- Carries one 10 kV phase through a hollow porcelain insulator, from a cable outdoors to a lead in the tank's oil.
- Current: 23.1 A. A short circuit on the low-voltage side drives 23.1 / 0.04 = 577 A for up to 2 s.
- Heights count from the tank cover's top.
- Outdoor end: washers and nuts for an M12 cable lug stand on a porcelain cap at 226. They take 42 mm, plus up to 10 for the lug.
- A rubber ring with a free bore of 10 seals the stem from 204 to 210.4, against hot oil.
- A collar with a bore of 12.1 is fixed on it, with its top at 170. It stops the stem from turning or being drawn out.
- The porcelain's hole is 14 wide at the top, and its lower end is at -70.
- Inner end: an M12 lug at -85, with nuts from -74 down to -108.
- 900 a year.

The M12 lugs at both ends set the diameter, and the current is small for it: 23.1 / 84 = 0.3 A/mm², and 577 / 84 = 7 A/mm² in a fault. Copper's conductivity isn't needed. Brass does the job, cuts a clean thread and doesn't rust outdoors.

The stem is drawn rod, 12 in diameter and 390 long, threaded at both ends. The collar is brazed on, and then the whole is tinned for the lugs' contact.

It stays plain from -70 to 221. A thread under the rubber ring would give the oil a spiral way out, while a smooth shank lets the stretched ring grip all round.

The upper thread starts 5 mm inside the cap, so the lowest nut can't run out of thread before it clamps. The top at 278 leaves room for a lug about 10 thick. The lower thread ends at -112, some 4 mm past the last nut.

The part in build123d (millimetres):

```python
"""HV stem."""

from build123d import *

HV_STEM = (12, -112, 278)  # thread, lower end, upper end
outside = [HV_STEM]
inside = ()
edge = 1
chamfers = ()

with BuildPart() as piece:
    for steps, mode in ((outside, Mode.ADD), (inside, Mode.SUBTRACT)):
        for d, start, end in steps:
            with BuildSketch(Plane.XY.offset(start)):
                Circle(d / 2)
            extrude(amount=end - start, mode=mode)
        if edge and mode == Mode.ADD:
            rims = piece.edges().filter_by(GeomType.CIRCLE).sort_by(Axis.Z)
            chamfer([rims[0], rims[-1]], edge)
    for d, height, size in chamfers:
        chamfer(piece.edges().filter_by(GeomType.CIRCLE).sort_by_distance((d / 2, 0, height))[0], size)

result = piece.part
```
